Yearly need: twelve, one for each foot of a walking combat robot. The piece turns with the crankshaft and carries a foot round in a circle.

Datum: the centre of the foot's eye.
- Crankshaft: hexagon bar, 8 mm across flats, 9 mm from the datum. The piece must slide on by hand.
- Foot: aluminium, 4 mm thick, eye 29.15 mm in bore and 35 mm outside. It swings on this piece, dry, and must be kept upright from this side.
- On the other side a separate cover, 33 mm across, does the same. Two 2.2 mm tapping screws hold it, 9.5 mm from the datum, 100 degrees to each side of the direction away from the crankshaft. They reach 4.5 mm in.
- Length along the shaft: at most 5.5 mm.
- Up to 500 rpm; 190 N and 1.7 N m when a foot is caught.
- Low mass.

The foot swings on this piece without oil, so I turn it from acetal. A caught foot presses with 190 / (29 x 4) = 1.6 MPa, which is little.

The running surface is 29 mm across, 0.15 mm under the eye. A cheek, 33 mm across and 1.3 mm thick, is turned in one with it and guides the foot's face. That leaves 5.5 - 1.3 = 4.2 mm for the 4 mm foot.

The critical wall lies between the hexagon and the rim. I broach the hexagon 8.05 mm across flats, with a flat toward the near rim. The wall is then 1.27 mm at the corners; a corner pointing outward would leave 0.85 mm.

On the far side, a 12 mm hole takes out mass and still leaves 3.5 mm to the rim. Two 1.7 mm pilot holes take the cover's screws.

The part in CadQuery (millimetres):

```python
"""Eccentric. About the foot's centre, with its cheek on z = 0; the crankshaft passes on -x."""

import math
import cadquery as cq


def polar(radius, angle, start=(0, 0)):
    return start[0] + radius * math.cos(math.radians(angle)), start[1] + radius * math.sin(math.radians(angle))


LEAD_IN = 0.3
END_PLAY = 0.1
THROW = 9
FOOT_T = 4
HEX = 8
HEX_PLAY = 0.05
HEX_BORE, HEX_TURN = HEX + HEX_PLAY, 30  # a flat faces the throw, which leaves the thickest wall
ECCENTRIC_D = 29
CHEEK_D = 33
CHEEK_T = 1.3
ECCENTRIC_HOLE, ECCENTRIC_HOLE_D = (5, 0), 12
COVER_SCREWS = [polar(9.5, hand * 100) for hand in (-1, 1)]
COVER_PILOT = 1.7
ECCENTRIC_T = CHEEK_T + FOOT_T + 2 * END_PLAY


def hexagon(across_flats, turn=0):
    """A corner lies at the angle turn."""
    return (
        cq.Workplane("XY")
        .transformed(rotate=(0, 0, turn))
        .polygon(6, across_flats / math.cos(math.radians(30)))
    )


sheave = (
    cq.Workplane("XY")
    .circle(ECCENTRIC_D / 2)
    .extrude(ECCENTRIC_T)
    .faces(">Z")
    .edges()
    .chamfer(LEAD_IN)
    .union(cq.Workplane("XY").circle(CHEEK_D / 2).extrude(CHEEK_T))
    .cut(hexagon(HEX_BORE, HEX_TURN).extrude(ECCENTRIC_T).translate((-THROW, 0, 0)))
    .cut(cq.Workplane("XY").pushPoints([ECCENTRIC_HOLE]).circle(ECCENTRIC_HOLE_D / 2).extrude(ECCENTRIC_T))
    .cut(cq.Workplane("XY").pushPoints(COVER_SCREWS).circle(COVER_PILOT / 2).extrude(ECCENTRIC_T))
)

result = sheave
```
